The nose of a 13 kg robotic lawn mower rolls on two swivelling casters. Each wheel is joined from two of these pieces, and one tool must make both. Datum: the wheel's centre, on its axle.

- The axle is a plain steel rod, 10 mm across, 41 mm above the ground. It doesn't turn.
- Retainers on the axle, up to 19.5 mm across, face the wheel 24.3 mm from the centre on each side.
- The fork's arm passes 36 mm to one side of the centre, and its crank 49 mm above it.
- Worst load: the whole mower set down on one wheel, 130 N.
- It rolls at 0.5 m/s through wet grass and grit, and swivels on the spot without tearing the turf.
- 80,000 pieces a year.

A ball of 41 mm radius, cut off 29 mm from its centre, touches the turf with a rounded tread. It can swivel without an edge digging in.

PA6 runs on the steel rod without a bearing. The bore is 10.25 mm at its outer end and opens slightly inward by the draft, so the rod bears near the two ends of the 47 mm hub. Even over 5 mm at each end, 130 N presses with only 130 / (10 x 10) = 1.3 MPa. Each hub face lies in a 5.5 mm dish, which takes the retainer and leaves 0.8 mm of play on each side. Wet grass needs that much: soaked PA6 grows by about 2.5%, which makes the hub 47 x 0.025 = 1.2 mm longer. With hub faces 24 mm from the centre, the play would be only 0.6 mm in all, and the wheel would jam between its retainers. At 23.5 mm, it has 1.6 mm of play dry and still 0.4 mm soaked.

The piece is injection moulded, hollow, with a 2.5 mm wall and six ribs from hub to rim. Half of its rim has a 2 mm tongue and the other half a rebate. Turned over, a second piece from the same mould fits the first, and the two are welded there. A tongue that cleared the rebate by 0.1 mm all along would leave the weld nothing to melt. So only the last 0.5 mm at its tip does, which leads it in; the rest stands out 0.5 mm further. It overlaps the rebate's wall by 0.4 mm, for an ultrasonic shear weld in a nest that holds both rims from outside. It keeps their walls from spreading and the halves in line: both tongues push the upper half the same way, and a slip of 0.4 mm would take the overlap from the middle of each. Over 1.5 mm of height, 0.4 x 1.5 = 0.6 mm2 of the section melts. The rebate is 0.6 mm deeper than the tongue and 1.6 mm wide, so the melt has 0.6 x 1.6 = 1.0 mm2 of room and doesn't hold the rims apart.

The part in FreeCAD (millimetres):

```python
"""Caster half. Two of these, welded rim to rim, make a caster wheel. The origin is the wheel's centre; the axle lies along Z."""

import math
import FreeCAD as App
import Part
from FreeCAD import Vector

DRAFT = 1
CASTER_R = 41
CASTER_HALF = 29
FORK_D = 10
CASTER_HUB = 23.5  # 0.8 short of the retainers, because soaked PA6 grows


def slope(degrees):
    return math.tan(math.radians(degrees))


def cone(d, z0, z1, draft=DRAFT):
    """A round post from z0 to z1, d across at z1 and thicker toward z0 by the draft."""
    h = abs(z1 - z0)
    return Part.makeCone(d / 2 + h * slope(draft), d / 2, h, Vector(0, 0, z0), Vector(0, 0, z1 - z0))


def spun(*profile):
    """A profile of (radius, z) revolved about Z."""
    points = [Vector(r, 0, z) for r, z in profile]
    face = Part.Face(Part.makePolygon(points + points[:1]))
    return face.revolve(Vector(0, 0, 0), Vector(0, 0, 1), 360)


def tube(bore, outside, z0, z1):
    return spun((bore / 2, z0), (outside / 2, z0), (outside / 2, z1), (bore / 2, z1))


def caster_ball(depth=0):
    ball = Part.makeSphere(CASTER_R - depth)
    ball = ball.common(Part.makeCylinder(1.5 * CASTER_R, CASTER_HALF, Vector(0, 0, -depth)))
    return ball.cut(cone(22 + depth, CASTER_HALF, CASTER_HUB - depth, 30)).removeSplitter()


def rib(turn):
    """A rib across the wheel, 2 thick at the top and narrowing downward."""
    z0, z1 = CASTER_HALF, 4
    top = 1
    bottom = top - (z0 - z1) * slope(0.5)
    x = -CASTER_R
    profile = Part.makePolygon([
        Vector(x, -bottom, z1),
        Vector(x, bottom, z1),
        Vector(x, top, z0),
        Vector(x, -top, z0),
        Vector(x, -bottom, z1),
    ])
    solid = Part.Face(profile).extrude(Vector(2 * CASTER_R, 0, 0))
    return solid.rotated(Vector(0, 0, 0), Vector(0, 0, 1), turn)


rim, step = 2 * CASTER_R - 7, 2 * CASTER_R - 4

# tongue: on one half of the rim; it enters the other piece's rebate
a, b = rim / 2 + 0.2, step / 2
tongue = spun((a, -2), (b, -2), (b, -1.5), (b + 0.5, -1.5), (b + 0.5, 0), (a, 0))  # behind its lead-in it overlaps the rebate's wall by 0.4, for the weld to melt
tongue = tongue.common(Part.makeBox(CASTER_R, 2 * CASTER_R, 2, Vector(0.2, -CASTER_R, -2))).removeSplitter()

rebate = tube(rim - 1, step + 0.2, 0, 2.6)  # deeper than the tongue, for the melt
rebate = rebate.common(Part.makeBox(CASTER_R, 2 * CASTER_R, 2.6, Vector(-CASTER_R, -CASTER_R, 0))).removeSplitter()

inside = caster_ball(2.5)
inside = inside.cut(cone(FORK_D + 5, CASTER_HUB, 0))
inside = inside.common(cone(rim - 1, 0, CASTER_HALF, 1)).removeSplitter()
for turn in (30, 90, 150):  # ribs
    inside = inside.cut(rib(turn))
inside = inside.removeSplitter()

half = caster_ball()
half = half.cut(inside)
half = half.cut(cone(FORK_D + 0.25, 0, CASTER_HUB, 0.5)).removeSplitter()
half = half.fuse(tongue).removeSplitter()
half = half.cut(rebate).removeSplitter()

result = half
Part.show(result)
```
